Users push 1.75 mm filament by hand into the top of a 3D printer's extruder, and this piece receives it. It sits in a 5.00 mm bore, 5.9 mm long and open at both ends, in an aluminium housing, upright and in line with the feed rollers below. Filament is dragged through it for the whole life of the printer, often at a slant from the spool, and it must neither turn nor lift when filament is pulled back out; 100,000 a year are required.

Filament that rubs at a slant would in time cut a groove in the soft aluminium, so the mouth gets a harder lining that slides well: phosphor bronze.

The outside is 5.03 mm across and 6.5 mm long, so the whole 5.9 mm of the bore grips it. That 0.03 mm of interference holds it without glue or a collar, and 0.2 mm chamfers start it in the bore. They are on both ends, so the bore would take the bush either way round, and the funnel must be turned up before it is pressed in.

For the hand there is a funnel, 3.6 mm wide at 60 degrees, which leaves a rim of about half a millimetre inside the chamfer. Below it the bore is 2.1 mm: 0.35 mm of play lets thick or slightly bent filament pass, yet still aims it at the rollers.

All of it is round and on one axis, so it is turned from bar in one holding and tumbled to take off the burrs.

The model, in CadQuery:

```python
"""Inlet bush."""

import cadquery as cq

PRESS, LEAD_IN = 0.03, 0.2
BUSH_D = 5
BUSH_BORE = 2.1
FUNNEL_D = 3.6
BUSH_LENGTH, FUNNEL_ANGLE = 6.5, 60

bush = (
    cq.Workplane("XY")
    .circle((BUSH_D + PRESS) / 2)
    .extrude(-BUSH_LENGTH)
    .edges("%CIRCLE")
    .chamfer(LEAD_IN)
    .faces(">Z")
    .workplane(origin=(0, 0, 0))
    .cskHole(BUSH_BORE, FUNNEL_D, FUNNEL_ANGLE)
)

result = bush
```
